- Covers the motor and leads behind the shoulder of a robot's turret; it comes off for service.
- Datum: floor on the turret's upright axis, y backward, mm.
- The turret ends in a slope from (y −54, z 468) down to (y 153, z 268), with an upright edge above it and a level edge behind.
- M5 threads in the slope: x ±101, 60 mm down from its top, and x ±95, 254 mm down.
- It continues the turret's outside: 226 wide at y −125, 212 at y 165, the back curved at 196 mm radius about the axis, with 70 mm corners. The casting's top, which the hood meets at the upright edge, is an arc about y −177, z −10: its radius is 534 mm in the middle and 5 mm less at x ±118, and its side edges are rounded by 24 mm.
- To clear: a motor at y 98, 130 square up to z 342, 116 round up to z 377 and 76 round up to z 405; leads up to z 490 at y −30.
- No load but knocks. Dust to IP40, halls at 40 °C.
- 500 a year.

A double-curved shell with no load, 500 times a year, is worth a mould. I choose ABS with an even 3 mm wall.

The mould opens square to the sloping seat. The flanks already close in by 7 mm a side over 290 mm to follow the turret, and along that direction this gives them about 1° of draft, so they need no extra taper.

The top is an arc of 534 mm radius that falls toward the back. It passes over the leads at the front and stays some 12 mm off the motor's tail.

The four screws sit in recesses open to the sides, so a key reaches them straight and the heads don't stand out. Each recess has a 3 mm floor that lies on the slope. At the upright and the level edge the hood stops 1.5 mm short of the casting. Foam tape 2 mm thick fills that gap against dust, and takes up the casting's scatter.

The model, in CadQuery:

```python
"""Hood."""

import math
import cadquery as cq

DRAFT = math.tan(math.radians(1.2))
CLEARANCE = 5.5
HEAD = 8.5  # ISO 4762
FLANGE_Z = 194
HUMP_X, HUMP_FRONT, HUMP_R, HUMP_CORNER = (113, 106), -125, 196, 70
HUMP_ARC, HUMP_CROWN, HUMP_EDGE = (-177, -10, 534), 5, 24  # y and z of the top's centre, its radius
HOOD_SEAT, HOOD_GAP = [(-54, 468), (153, 268)], 1.5  # y, z; off the cast faces at both ends
COVER_WALL = 3
COVER_ROUND = COVER_WALL / 2
NARROW_ROUND = 1

HOOD_OUT = (0, HOOD_SEAT[0][1] - HOOD_SEAT[1][1], HOOD_SEAT[1][0] - HOOD_SEAT[0][0])
HOOD_PLANE = cq.Plane(origin=(0, *HOOD_SEAT[0]), xDir=(1, 0, 0), normal=HOOD_OUT)
HOOD_POINTS = [(s * x, v) for x, v in ((101, 60), (95, 254)) for s in (1, -1)]


def hump(wall=0):
    """The motor house behind the shoulder: its lower part is cast with the turret, its upper part is the hood."""
    wide, narrow, r = HUMP_X[0] - wall, HUMP_X[1] - wall, HUMP_R - wall
    y, z, top = HUMP_ARC
    rear, reach = math.sqrt(r * r - narrow * narrow), HUMP_X[0] + 5
    plan = (
        cq.Sketch()
        .segment((-narrow, rear), (-wide, HUMP_FRONT))
        .segment((wide, HUMP_FRONT))
        .segment((narrow, rear))
        .arc((0, r), (-narrow, rear))
        .assemble()
        .vertices(">Y")
        .fillet(HUMP_CORNER - wall)
    )
    edge = top - wall - HUMP_CROWN
    crown = (
        cq.Workplane("XZ", origin=(0, y, z))
        .moveTo(-reach, edge)
        .lineTo(-reach, 0)
        .lineTo(reach, 0)
        .lineTo(reach, edge)
        .threePointArc((0, top - wall), (-reach, edge))
        .close()
        .revolve(90, (0, 0, 0), (-1, 0, 0))
    )
    return (
        cq.Workplane("XY", origin=(0, 0, FLANGE_Z + 10))
        .placeSketch(plan)
        .extrude(top)
        .intersect(crown)
        .faces(">Z")
        .edges()
        .filter(lambda e: e.Center().y > HUMP_FRONT + 1)
        .fillet(HUMP_EDGE - wall)
    )


def hood_space(gap=0):
    """All that lies beyond the hood's seat; gap keeps it off the two ends of the seat."""
    (y0, z0), (y1, z1) = HOOD_SEAT
    fall = (z0 - z1) / (y1 - y0)
    points = [(y0 + gap, z0 - gap * fall), (y1 - gap / fall, z1 + gap), (500, z1 + gap), (500, 800), (y0 + gap, 800)]
    return cq.Workplane("YZ").polyline(points).close().extrude(200, both=True)


def notches(d, floor, height=150):
    """Recesses for the screws in the cover's skirt, open toward the outside, with draft."""
    width = d + 2 * DRAFT * height
    return (
        cq.Workplane(HOOD_PLANE)
        .workplane(offset=height)
        .pushPoints([(x + math.copysign(20, x), v) for x, v in HOOD_POINTS])
        .slot2D(40 + width, width)
        .extrude(floor - height, taper=math.degrees(math.atan(DRAFT)))
        .faces(cq.selectors.DirectionMinMaxSelector(HOOD_PLANE.zDir, directionMax=False))
        .edges()
        .fillet(NARROW_ROUND)
    )


def hood_hollow():
    """The hood's hollow, rounded where the screw recesses meet the walls."""
    body = hump(COVER_WALL)
    recesses = notches(HEAD + 5 + 2 * COVER_WALL, -2)
    skin, tool = body.shells().val(), recesses.val()

    def on_both(edge):
        middle = cq.Vertex.makeVertex(*edge.positionAt(0.5).toTuple())
        return middle.distance(skin) < 1e-3 and middle.distance(tool) < 1e-3

    return body.cut(recesses).edges().filter(on_both).fillet(COVER_ROUND)


holes = cq.Workplane(HOOD_PLANE).pushPoints(HOOD_POINTS).circle(CLEARANCE / 2).extrude(COVER_WALL)

result = (
    hump()
    .cut(notches(HEAD + 5, COVER_WALL))
    .cut(hood_hollow())
    .cut(holes)
    .intersect(hood_space(HOOD_GAP))
)
```
